The charging socket of a pool robot sits in the tail, across the seam between lower and upper body, and this part holds it there. From the socket's axis, the seam lies 11 mm below; the lower body offers two upright ribs at 37.5 mm to each side, each with a 3.1 mm slot open at the top and closed 19 mm below the axis, and the upper body comes down over the part with a notch 73 mm wide at the seam and 65 at the axis, and a round one of 30.4 mm above it, whose circle runs on 4.2 mm deep into the lower body's edge. The socket has an M12 neck, a 13.8 mm flange and a 14 mm nut, a soft plug 28 mm across closes the port from outside, a charging plug is pushed and pulled with about 40 N, and 50,000 sets a year go into sun and chlorinated water.

The two body halves can do the fastening. A tongue 82 mm wide and 2.8 thick drops into the ribs' slots with 0.15 mm of play on each face, and takes the plug's push and pull; the upper body then keeps it from rising.

Round the axis stands a ring of 30 mm with a 2.8 mm web across it. The web has a 12.2 mm hole for the socket's neck. In front it forms a recess 25.6 mm wide and 8 deep for the soft plug, and behind it one for the nut.

Two hollow wings fill the upper body's notch beside the ring and follow the tail's surface. Everything draws along the socket's axis, so that a two-plate mould without slides makes it, in ASA for the sun. Elsewhere the ring gets thinner toward the front. Inside the wings, which are open at the back, that would catch the core by 0.11 mm on each side: there it widens instead, from 30 mm at the back to 30.3 at the hollow's end, 9 mm in. And if the tongue's shoulders ended at the seam, a slit 0.1 mm high would lie between each of them and the wing above, too thin for any steel: the shoulders rise 0.3 mm above the seam, into the wings. The upper body's wall comes down 6 mm in front of the tongue, and so clears them.

The model, in CadQuery:

```python
"""Port holder. The origin is on the floor, midway between the robot's axles; y points to the tail and z up, and the socket's axis runs along y at x = 0, z = 85."""

import math
import cadquery as cq

WALL = 2.8
DRAFT = 0.7
HALF_WIDTH, SIDE_LEAN, SIDE_CURVE, FRONT_TAPER, REAR_TAPER = 143.5, 2, 6.6, 3.6, 7.3
NOSE, NOSE_LEAN, NOSE_CURVE, NOSE_BOW = 236, 9, 46, 11
TAIL, TAIL_LEAN, TAIL_BOW, CORNER = 233, 13, 9, 48
ROOF, ROOF_PEAK, FRONT_FALL, REAR_FALL, CROWN = 207.5, 30, 7.2, 5.5, 8.4
SHOULDER, REAR_SHOULDER = 31, 22
FLARE, FRONT_FLARE_R, REAR_FLARE_R = 11, 102, 94  # round the wheel arches
SPOILER, SPOILER_RISE = 12, 32  # the tail's overhang under the handle
SILL_SEAM, END_SEAM = 64, 74  # between chassis and shell
BELT = 163
DECK_Z = 168
AXLE_Y = 147.5
WHEEL_R = 55
PORT_Z, PORT_R, PORT_BACK, SOCKET_Y = 85, 15, 220, 226.5
PORT_WINGS = [(36.4, END_SEAM + 0.1), (32.3, PORT_Z - 0.15, 2)]  # the corners on one side, the upper one rounded
PORT_FACE = 234.5


def tan(degrees):
    return math.tan(math.radians(degrees))


def ease(t):
    t = min(max(t, 0), 1)
    return t * t * (3 - 2 * t)


def blend(a, b, radius, fullness=2.4):
    """The distance outside two faces, a and b away, that meet in a rounded edge."""
    a, b = a + radius, b + radius
    return (max(a, 0) ** fullness + max(b, 0) ** fullness) ** (1 / fullness) + min(max(a, b), 0) - radius


def flare(y, z):
    wide = FRONT_FLARE_R if y < 0 else REAR_FLARE_R
    t = max(wide - math.hypot(abs(y) - AXLE_Y, z - SILL_SEAM), 0) / (wide - WHEEL_R)
    return FLARE / 0.8 * (t * t / 0.8 if t < 0.4 else t - 0.2 if t < 1.1 else 0.9 + 0.3 * math.tanh((t - 1.1) / 0.3))


def plan(x, y, z, side_in, end_in):
    half = HALF_WIDTH - side_in - (FRONT_TAPER if y < 0 else REAR_TAPER) * abs(y / 200) ** 3
    end = NOSE - NOSE_BOW * (x / 100) ** 2 if y < 0 else TAIL - TAIL_BOW * (x / 100) ** 2
    return blend(abs(x) - half - flare(y, z), abs(y) - end + end_in, CORNER)


def upper(x, y, z, overhang):
    """How far a point lies outside the body above the seam."""
    side, end = (z - SILL_SEAM) / 100, (z - END_SEAM) / 100
    out = SPOILER * overhang * ease((y - 90) / 125)
    wall = plan(x, y, z, SIDE_LEAN * side + SIDE_CURVE * side * abs(side) - out / 10, NOSE_LEAN * end + NOSE_CURVE * end * abs(end) if y < 0 else TAIL_LEAN * end - out)
    roof = ROOF - (FRONT_FALL if y < ROOF_PEAK else REAR_FALL) * ((y - ROOF_PEAK) / 100) ** 2 - CROWN * (x / 100) ** 2
    return blend(wall, z - roof, SHOULDER + (REAR_SHOULDER - SHOULDER) * ease((y - 60) / 140))


def flank_skin(x, y, z):
    return upper(x, y, z, max(1 + (z - DECK_Z) / SPOILER_RISE, 0) ** 2)


def spot(start, way):
    """Where a line from inside the body meets the skin."""
    start, way, near, far = cq.Vector(*start), cq.Vector(*way).normalized(), 0, 260
    for _ in range(18):
        run = (near + far) / 2
        near, far = (near, run) if flank_skin(*(start + way * run).toTuple()) > 0 else (run, far)
    return start + way * near


def waterline(z, rise, count=72):
    """The closed section at height z, on a plane that rises toward the tail."""
    half = []
    for k in range(count + 1):
        along, out = math.cos(k * math.pi / count), math.sin(k * math.pi / count)
        half.append(spot((0, 120 * along, z + rise * 120 * along), (150 * out, 130 * along, rise * 130 * along)))
    points = [*half, *(cq.Vector(-p.x, p.y, p.z) for p in half[-2:0:-1])]
    return cq.Wire.assembleEdges([cq.Edge.makeSpline(points, periodic=True, parameters=list(range(len(points) + 1)))])


def flanks(count=14):
    sections = [waterline(SILL_SEAM - 3 + (BELT + 5.5 - SILL_SEAM) * k / count, 0.045 * k / count) for k in range(count + 1)]
    return cq.Workplane(obj=cq.Solid.makeLoft(sections))


def from_back(z=0):
    """A workplane on the holder's back, facing the tail."""
    return cq.Workplane(cq.Plane(origin=(0, PORT_BACK, z), xDir=(-1, 0, 0), normal=(0, 1, 0)))


def wings(y1, inset, draft):
    """The wings' front view, drawn inward by the inset, from the back to y1."""
    (x0, z0), (x1, z1, r) = PORT_WINGS
    lean = math.atan2(z1 - z0, x0 - x1)
    low = x0 - inset / math.tan(lean) - inset / math.sin(lean)
    high = x1 + inset / math.tan(lean) - inset / math.sin(lean)
    bottom, top = z0 + inset, z1 - inset
    run = max(r - inset, 0.3) * math.tan(lean / 2)
    side = (high + run * math.cos(lean), top - run * math.sin(lean))
    return (
        from_back()
        .moveTo(-low, bottom)
        .lineTo(low, bottom)
        .lineTo(*side)
        .tangentArcPoint((high - run, top), relative=False)
        .lineTo(run - high, top)
        .tangentArcPoint((-side[0], side[1]), relative=False)
        .close()
        .extrude(y1 - PORT_BACK, taper=draft)
    )


def ring(d, y0, y1, draft):
    """A round pin or hole of diameter d at y0, which narrows toward y1 by the draft."""
    long = abs(y1 - y0)
    return cq.Workplane(obj=cq.Solid.makeCone(d / 2, d / 2 - long * tan(draft), long, cq.Vector(0, y0, PORT_Z), cq.Vector(0, y1 - y0, 0)))


# the shoulders run up into the wings
shoulders = (
    cq.Workplane("XY", origin=(0, PORT_BACK, PORT_Z - 19))
    .box(82, WALL, END_SEAM + 0.3 - (PORT_Z - 19), centered=(True, False, False))
    .edges("|Y and <Z")
    .fillet(1)
)

# in the hollow the ring widens toward the front, so that the core draws
hollow = wings(TAIL - 4, 2, 1).cut(ring(2 * PORT_R, PORT_BACK, PORT_FACE, -1))

result = (
    wings(PORT_FACE, 0, DRAFT)
    .intersect(flanks())
    .union(shoulders)
    .cut(hollow)
    .union(ring(2 * PORT_R, PORT_BACK, PORT_FACE, DRAFT))
    .cut(ring(25.6, PORT_FACE, SOCKET_Y, DRAFT))
    .cut(from_back(PORT_Z).circle(12.2 / 2).extrude(PORT_FACE - PORT_BACK))
    .cut(ring(25.6, PORT_BACK, SOCKET_Y - WALL, 1))
)
```
